Test clamps are swapped by hand, and one must never drop or go in back to front. Design the socket they hang in, 80 a year.

Datum: the underside of the slide above, and the socket's centre. The slide has M6 threads, 13.8 deep, at ±34 across and ±28 fore and aft. The clamp's head ends in a tenon 62 wide and 28 deep, its upright corners rounded to a radius of 3 and its front face 21 ahead of centre. It reaches from 42 below the slide to 10 below. Two 6 mm dowels stand 14 out of its front face, at 7 left and 20 down, and 15 right and 16 down. An M8 knob screw, 35 long, enters its front at 24 left and 25 down, and needs 15 mm or more of thread. The head's shoulder starts 42.1 down.

A clamp with its leads weighs about 9 kg and can be pushed up with 300 N. Acid mist.

The tenon has to go up first and then forward onto its dowels. So the pocket, open below, is 43 mm fore and aft: 28 for the tenon, 14 for the dowels and 1 to spare. It is 70 wide and 33 deep, which leaves a 9 mm roof.

The front wall is 17 mm thick. The dowels enter it in 6.03 mm reamed holes, a slip fit, and carry the clamp even with the knob out. Only the front wall has holes for them, so a clamp turned back to front cannot be hung. The knob passes a 9 mm hole, finds 18 mm of thread and draws the tenon flat against the wall. At 300 N, two dowels with 14 mm of bearing see about 2 MPa.

The block is 86 × 76 × 42, milled from 6061 and anodised. Four M6 screws go in from below, sunk 14 mm, so a 40 mm screw reaches 12 into the slide. The pocket's corner radii of 6.5 keep metal between pocket and screw heads.

CAD program (CadQuery, mm):

```python
"""Tool block."""

import cadquery as cq

CLEARANCE = {4: 4.5, 5: 5.5, 6: 6.6, 8: 9, 10: 11}
COUNTERBORE = {4: 8, 5: 10, 6: 11, 8: 14}
LEAD_IN = 0.5
RUN = 0.06
TOOL_BLOCK, KNOB_AT, TOOL_PINS = (86, 76, 42), (-24, -25), [(-7, -20), (15, -16)]
TENON_Y = (-21, 7)
TENON_H = 32
POCKET_W = 70
PIN_D = 6
PIN_OUT = 14
TOOL_SCREW_SUNK = 14
BOTH = (-1, 1)


def corners(a, b):
    return [(i * a, j * b) for i in BOTH for j in BOTH]


TOOL_SCREWS = corners(34, 28)

width, depth, height = TOOL_BLOCK
front, rear = TENON_Y[0], TENON_Y[1] + PIN_OUT + 1
pin_hole = PIN_D + RUN / 2

bottom = cq.Workplane(cq.Plane(origin=(0, 0, -height), xDir=(1, 0, 0), normal=(0, 0, -1)))
front_face = cq.Workplane("XZ", origin=(0, -depth / 2, 0))

# the tenon goes up into this pocket, then forward onto its pins
pocket = (
    cq.Workplane("XY", origin=(0, (front + rear) / 2, -height))
    .box(POCKET_W, rear - front, TENON_H + 1, centered=(True, True, False))
    .edges("|Z")
    .fillet(6.5)
)

tool = (
    cq.Workplane("XY", origin=(0, 0, -height))
    .box(width, depth, height, centered=(True, True, False))
    .edges("|Z")
    .fillet(2)
    .cut(pocket)
    .copyWorkplane(bottom)
    .pushPoints(TOOL_SCREWS)
    .cboreHole(CLEARANCE[6], COUNTERBORE[6], TOOL_SCREW_SUNK)
    .copyWorkplane(front_face)
    .pushPoints([KNOB_AT])
    .hole(CLEARANCE[8], depth / 2 + front)
    .copyWorkplane(front_face)
    .pushPoints(TOOL_PINS)
    .cskHole(pin_hole, pin_hole + 2 * LEAD_IN, 90, depth / 2 + front)  # a slip fit for m6 dowels
)

result = tool
```
